Masks enter our aligner on a loose carrying frame that is set on the wafer chuck by hand. Small guides on the chuck must locate that frame. Eight go on each chuck, so 320 a year.

Datum is the chuck's centre and the wafer's seat. The chuck's face lies 1.5 mm below the seat, and the plate there is 6 mm thick. The frame rests on this face; grooves under it, 12.4 mm wide and 1.5 mm deep, drop over the guides. Four guides lie along x at x = ±90, y = ±48; four lie along y at x = ±29, y = ±98. A seal groove takes up everything inside a 173 mm circle, and the chuck ends 115 mm from its centre.

During exposure the mask lies over the guides, on wafers as thin as 0.1 mm, so nothing rigid may stand above the seat. Frame and mask weigh 0.3 kg. The chuck is wiped with isopropanol.

Height comes first, because the mask passes over these pieces. Their tops lie 0.2 mm below the wafer's seat, so even a 0.1 mm wafer meets the mask before they do. That is 1.3 mm above the chuck's face, enough for the frame's grooves to catch.

Each guide is 2.3 mm thick, so 1 mm of it sits in a pocket. The pocket takes the side push and stops the guide from turning, which lets one countersunk M3 screw hold it. The countersink is 1.7 mm deep and leaves 0.6 mm under the head.

At 12 mm wide, a guide has 0.2 mm of play on each side in the groove. The length is 30 mm with round ends. At y = ±98 little more would fit: the pocket ends 1.8 mm from the chuck's edge and 0.9 mm from the seal groove.

I mill them from acetal plate. It slides dry, does not scratch a mask that touches it, and the round ends suit the pocket's cutter.

CAD program (build123d, mm):

```python
"""Loading guide. The origin is the middle of its top face, which lies 0.2 mm below the wafer's seat; its length runs along x, and z points up."""

from collections import Counter
from copy import copy
from itertools import count
from build123d import *

RIGHT = (1, 0, 0)
BACK = (0, 1, 0)
UP = (0, 0, 1)
CUT = Mode.SUBTRACT


def about(middle, size):
    return middle - size / 2, middle + size / 2


def seat(point, up=UP, across=None):
    """A place whose z points along up."""
    return Location(Plane(point, x_dir=across or (BACK if abs(up[0]) > 0.9 else RIGHT), z_dir=up))


def grid(xs, ys, zs):
    """All points with these coordinates; each is a number or several."""
    xs, ys, zs = (v if isinstance(v, (tuple, list)) else (v,) for v in (xs, ys, zs))
    return [(x, y, z) for x in xs for y in ys for z in zs]


class Screws:
    """A pattern of like screws: points on the face that they enter, the way their heads look, how deep the heads are sunk, and the frames in which it repeats."""

    used = Counter()  # patterns of one name are numbered on

    def __init__(self, name, size, points, up=UP, sink=0, frames=(Pos(),)):
        self.name, self.size, self.sink, self.up, self.frames = name, size, sink, up, frames
        self.kind, thread = size.split(" M")
        self.d, self.length = map(float, thread.split("x"))
        self.seats = [seat(p, up) * Pos(0, 0, -sink) for p in points]
        self.first = self.used[name] + 1
        self.used[name] += len(points) * len(frames)

    def within(self, *frames):
        """The same pattern in other frames; with none, once, just as its points are given."""
        other = copy(self)
        other.frames = frames or (Pos(),)
        return other

    def places(self):
        return [frame * place for frame in self.frames for place in self.seats]

    def names(self, *frames):
        count = len(self.seats)
        return [f"{self.name}-{self.first + k * count + n}" for k in frames or range(len(self.frames)) for n in range(count)]


CLEARANCE = {2.5: 2.9, 3: 3.4, 4: 4.5, 5: 5.5, 6: 6.6, 8: 9}
COUNTERBORE = {2.5: 5, 3: 6.5, 4: 8, 5: 10, 6: 11, 8: 15}
SUNK_HEAD = 2.24  # times the thread
PIVOT_X, PIVOT_Y, TRAY_SWING = 118, -162, 90
TRAY_Z = 1055
TRAY_T = 8
SWUNG = Pos(PIVOT_X, PIVOT_Y) * Rot(0, 0, TRAY_SWING) * Pos(-PIVOT_X, -PIVOT_Y)
TRAY = SWUNG * Pos(0, 0, TRAY_Z)
CHUCK = TRAY * Pos(0, 0, TRAY_T)
SEAT_Z = 7.5
GUIDE_L, GUIDE_W, GUIDE_T, GUIDE_PITCHES = 30, 12, 2.3, {0: (180, 96), 90: (58, 196)}
GUIDE_SEATS = [Location(p, (0, 0, angle)) for angle, (x, y) in GUIDE_PITCHES.items() for p in grid(about(0, x), about(0, y), SEAT_Z - 0.2)]
GUIDES = [CHUCK * place for place in GUIDE_SEATS]
GUIDE_SCREWS = Screws("Guide screw", "ISO10642 M3x6", [(0, 0, 0)], frames=GUIDES)


def turned(profile, mode=Mode.ADD):
    """A profile of (radius, z) or (radius, z, corner radius), revolved about z."""
    with BuildPart() as solid:
        with BuildSketch(Plane.XZ) as section:
            with BuildLine():
                Polyline(*[c[:2] for c in profile], close=True)
            make_face()
            for r, z, radius in (c for c in profile if len(c) > 2):
                fillet(section.vertices().sort_by_distance((r, z, 0))[0], radius)
        revolve(axis=Axis.Z)
    add(solid.part, mode=mode)


def slots(length, width, places, depth, mode=CUT):
    """Round-ended slots along each place's x, from its plane downward."""
    with BuildPart() as slot:
        with BuildSketch():
            SlotOverall(length, width)
        extrude(amount=-depth)
    with Locations(*places):
        add(slot.part, mode=mode)


def drill(*patterns):
    """Clearance holes, with their counterbores or countersinks."""
    for s in patterns:
        r, head = CLEARANCE[s.d] / 2, SUNK_HEAD * s.d / 2
        mouth = [(r, r - head), (head, 0)] if s.kind == "ISO10642" else [(r, 0)]
        if s.sink:
            mouth += [(COUNTERBORE[s.d] / 2, 0), (COUNTERBORE[s.d] / 2, s.sink)]
        with Locations(*s.places()):
            turned([(0, -s.length), (r, -s.length), *mouth, (0, s.sink)], CUT)


with BuildPart() as guide:
    slots(GUIDE_L, GUIDE_W, [Pos()], GUIDE_T, Mode.ADD)
    drill(GUIDE_SCREWS.within())

result = guide.part
```
